Base of a 7 kg bench liquid dispenser; 1,000 a year. Datum: bench z=0, x rearward, y left.

Floor, x/y:
- Glued feet, 5 high: 35/±142, 282/±142
- M4 posts: 40/±110, 296/±158, 148/-100, 200/-90, 148/60, 288/-24, 288/28
- Board standoffs, hole 4.2: 217.5/-147, 298.5/-147, 217.5/-37, 298.5/-67
- M3, supply and roof: 188/125, 243/125, 150/100, 150/150
- Tensioner key: 183/55.5

Sides, outer faces y±169: hood screw M3, x162 z90.

Rear face x=313, y/z:
- M4: hinges ±150/59, earth 33.5/48, clip -33.5/48
- USB 14x13: -45/20.5

Connector face x=304, y/z:
- C14, 28x21, screws ±20: 72/100
- Switch 22x28.5: 112/99
- D-sub 25 and 15: -100/86.5, -100/107
- Transport lock M4: -61/91, -61/113

The hood's rear notch, y ±134 to z125, must be closed. Room: x5–314, y±172; the deck's underside is at z74, z70 over its trays (x20–117), z51 at x<134, y-26–46. It is open above the hood screws and, between y±150, behind x141. Inside: 50 W, mains, occasional spills.

Everything here hangs on flat faces with holes, and mains inside calls for an earthed shell. One blank of 1.5 mm DC01 steel, laser cut, bent and powder coated, gives both. The coating is masked at the earth stud and under the foot of the supply's roof.

The floor turns up into a front lip to z 22, two sides to z 74 and a rear wall. The rear wall steps 9 mm forward at z 76 and rises to z 130 as the connector panel, which closes the hood's notch. The sides drop to z 69 beside the trays. An ear on each rises to z 98 for the hood's screw.

The bends stop 4.5 mm short of the floor's corners, so that neighbours don't tear each other. Holes for pressed nuts and standoffs are cut with the outline: 4.2 mm for M3, 5.4 mm for M4.

Nine slots in each side, 3 x 38 mm, let the heat out. Three 5 mm holes in the floor drain spills, and a 12 x 8 mm slot admits the tensioner's key.

CAD program (CadQuery, mm):

```python
"""Chassis."""

import cadquery as cq

FLOOR, SHEET, BEND = 5, 1.5, 1.5  # underside, thickness, inside radius
FRONT, REAR, SIDE = 12, 313, 169
SIDE_TOP, REAR_TOP, LIP_TOP = 74, 72, 22
STEP_Z, PANEL_X, PANEL_TOP, PANEL_HALF = 76, 304, 130, 140  # the recessed connector panel
VENTS = [203.5 + 10 * k for k in range(9)]
VENT_W, VENT_Z = 3, (22, 60)
HOOD_SCREW, EAR = (162, 90), 16  # x and z
INLET, INLET_CUT, INLET_PITCH = (72, 100), (28, 21), 40  # IEC 60320 C14
ROCKER, ROCKER_CUT = (112, 99), (22, 28.5)
DSUBS = {25: (-100, 86.5, 47.04, 38.4), 15: (-100, 107, 33.32, 24.7)}  # IEC 60807 D-sub: y, z, screw pitch, shell
DSUB_CUT = (4.1, 11.4)
USB, USB_CUT = (-45, 20.5), (14, 13)  # USB B
LOCK, LOCK_HOLES = (-61, 83), [(0, 30), (0, 8)]
EARTH, REAR_CLIP = (33.5, 48), (-33.5, 48)
TRAY_X = (20, 117)
TRAY_DEPTH = 4
DECK_POSTS = [(40, -110), (40, 110), (296, -158), (296, 158)]
HINGE_Y = 150
HINGE_SCREW_Z = 59
BED_POSTS = [(148, -100), (200, -90), (148, 60), (288, -24), (288, 28)]
BELT_X = 183
PULLEY_Y = -144.5
BELT_SPAN = 200
BOARD_AT = (261.5, -92, FLOOR + 8)
BOARD_HOLES = [(-44, -55), (37, -55), (-44, 55), (37, 25)]
SUPPLY_AT, SUPPLY_HOLES = (214, 125), [(-26, 0), (29, 0)]  # the usual 99 x 82 x 30 case: two M3, 55 apart, 5 deep
ROOF_SCREWS = [(150, 100), (150, 150)]
DRAINS = [(132, y) for y in (-60, 60, 135)]  # what gets onto the floor runs out
CLEAR = {3: 3.4, 4: 4.5}
CLINCH_HOLE = {3: 4.2, 4: 5.4}


def block(xs, ys, zs):
    size = [abs(b - a) for a, b in (xs, ys, zs)]
    return cq.Workplane("XY").box(*size, centered=False).translate((min(xs), min(ys), min(zs)))


def outline(plane, points):
    """A polygon of (x, y), or (x, y, corner radius); the first corner is sharp."""
    wire = cq.Workplane(plane).moveTo(*points[0][:2])
    for before, p, after in zip(points, points[1:], points[2:] + points[:1]):
        if len(p) == 2:
            wire = wire.lineTo(*p)
            continue
        corner = cq.Vector(p[0], p[1])
        # the corners with a radius are all square
        start = corner + (cq.Vector(before[0], before[1]) - corner).normalized() * p[2]
        end = corner + (cq.Vector(after[0], after[1]) - corner).normalized() * p[2]
        wire = wire.lineTo(start.x, start.y).tangentArcPoint((end.x, end.y), relative=False)
    return wire.close()


def d_shape(length, height, r):
    return cq.Sketch().trapezoid(length, height, 80, angle=180).vertices().fillet(r)


def floor_cutouts():
    """The holes of the floor (x, y)."""
    # for the key of the belt's tensioner
    cuts = cq.Workplane("XY").center(BELT_X, PULLEY_Y + BELT_SPAN).slot2D(12, 8, 90).extrude(FLOOR + SHEET)
    for d, places in (
        (CLEAR[4], DECK_POSTS + BED_POSTS),
        (CLINCH_HOLE[3], [(BOARD_AT[0] + x, BOARD_AT[1] + y) for x, y in BOARD_HOLES]),
        (CLEAR[3], [(SUPPLY_AT[0] + x, SUPPLY_AT[1] + y) for x, y in SUPPLY_HOLES] + ROOF_SCREWS),
        (5, DRAINS),
    ):
        cuts = cuts.union(cq.Workplane("XY").pushPoints(places).circle(d / 2).extrude(FLOOR + SHEET))
    return cuts


def side_cutouts():
    """The holes of the sides (x, z)."""
    vents = (
        cq.Workplane("XZ")
        .pushPoints([(x, sum(VENT_Z) / 2) for x in VENTS])
        .rect(VENT_W, VENT_Z[1] - VENT_Z[0])
        .extrude(SIDE, both=True)
        .edges("|Y")
        .fillet(1)
    )
    screw = cq.Workplane("XZ").center(*HOOD_SCREW).circle(CLINCH_HOLE[3] / 2).extrude(SIDE, both=True)
    return vents.union(screw)


def rear_cutouts():
    """The holes of the rear wall (y, z)."""
    wall = cq.Workplane("YZ", origin=(REAR - SHEET, 0, 0))
    usb = wall.pushPoints([USB]).rect(*USB_CUT).extrude(SHEET).edges("|X").fillet(1)
    screws = (
        cq.Workplane("YZ", origin=(REAR - SHEET, 0, 0))
        .pushPoints([EARTH, REAR_CLIP, (-HINGE_Y, HINGE_SCREW_Z), (HINGE_Y, HINGE_SCREW_Z)])
        .circle(CLEAR[4] / 2)
        .extrude(SHEET)
    )
    return usb.union(screws)


def panel_cutouts():
    """The holes of the connector panel (y, z)."""
    x = PANEL_X - SHEET
    cuts = cq.Workplane("YZ", origin=(x, *INLET)).rect(*INLET_CUT).extrude(SHEET).edges("|X").fillet(3)
    cuts = cuts.union(
        cq.Workplane("YZ", origin=(x, *INLET)).rarray(INLET_PITCH, 1, 2, 1).circle(CLEAR[3] / 2).extrude(SHEET)
    )
    cuts = cuts.union(cq.Workplane("YZ", origin=(x, *ROCKER)).rect(*ROCKER_CUT).extrude(SHEET))
    for y, z, pitch, shell in DSUBS.values():
        opening = d_shape(shell + DSUB_CUT[0], DSUB_CUT[1], 3.3)
        cuts = cuts.union(cq.Workplane("YZ", origin=(x, y, z)).placeSketch(opening).extrude(SHEET))
        cuts = cuts.union(cq.Workplane("YZ", origin=(x, y, z)).rarray(pitch, 1, 2, 1).circle(1.55).extrude(SHEET))
    return cuts.union(
        cq.Workplane("YZ", origin=(x, *LOCK)).pushPoints(LOCK_HOLES).circle(CLINCH_HOLE[4] / 2).extrude(SHEET)
    )


def chassis_side(foot):
    (x, z), e = HOOD_SCREW, EAR / 2
    return [
        (FRONT + relief, foot),
        (REAR - relief, foot),
        (REAR - relief, FLOOR + relief),
        (REAR, FLOOR + relief),
        (REAR, SIDE_TOP),
        (x + e, SIDE_TOP),
        (x + e, z + e, 3),
        (x - e, z + e, 3),
        (x - e, SIDE_TOP),
        (TRAY_X[1] + 8, SIDE_TOP),
        (TRAY_X[1] + 8, SIDE_TOP - TRAY_DEPTH - 1),
        (FRONT + relief, SIDE_TOP - TRAY_DEPTH - 1),
    ]


relief = BEND + 2 * SHEET
outer = BEND + SHEET  # outside radius of a bend

# front lip, floor, rear wall and connector panel
ends = outline(
    "XZ",
    [
        (FRONT, LIP_TOP),
        (FRONT, FLOOR, outer),
        (REAR, FLOOR, outer),
        (REAR, STEP_Z, outer),
        (PANEL_X, STEP_Z, BEND),
        (PANEL_X, PANEL_TOP),
        (PANEL_X - SHEET, PANEL_TOP),
        (PANEL_X - SHEET, STEP_Z - SHEET, outer),
        (REAR - SHEET, STEP_Z - SHEET, BEND),
        (REAR - SHEET, FLOOR + SHEET, BEND),
        (FRONT + SHEET, FLOOR + SHEET, BEND),
        (FRONT + SHEET, LIP_TOP),
    ],
).extrude(SIDE - relief, both=True)
rear_half = SIDE - SHEET - 0.3
ends = ends.union(block((REAR - SHEET, REAR), (-rear_half, rear_half), (FLOOR + relief, REAR_TOP)))
for s in (-1, 1):
    ends = ends.cut(block((FRONT + 20, REAR), (s * PANEL_HALF, s * SIDE), (REAR_TOP, PANEL_TOP)))
ends = ends.cut(rear_cutouts()).cut(panel_cutouts())

# floor and sides
chassis = outline(
    "YZ",
    [
        (-SIDE, PANEL_TOP),
        (-SIDE, FLOOR, outer),
        (SIDE, FLOOR, outer),
        (SIDE, PANEL_TOP),
        (SIDE - SHEET, PANEL_TOP),
        (SIDE - SHEET, FLOOR + SHEET, BEND),
        (SHEET - SIDE, FLOOR + SHEET, BEND),
        (SHEET - SIDE, PANEL_TOP),
    ],
).extrude(REAR)
chassis = (
    chassis.intersect(outline("XZ", chassis_side(FLOOR)).extrude(SIDE, both=True))
    .cut(side_cutouts())
    .union(ends)
    .cut(floor_cutouts())
)

result = chassis
```
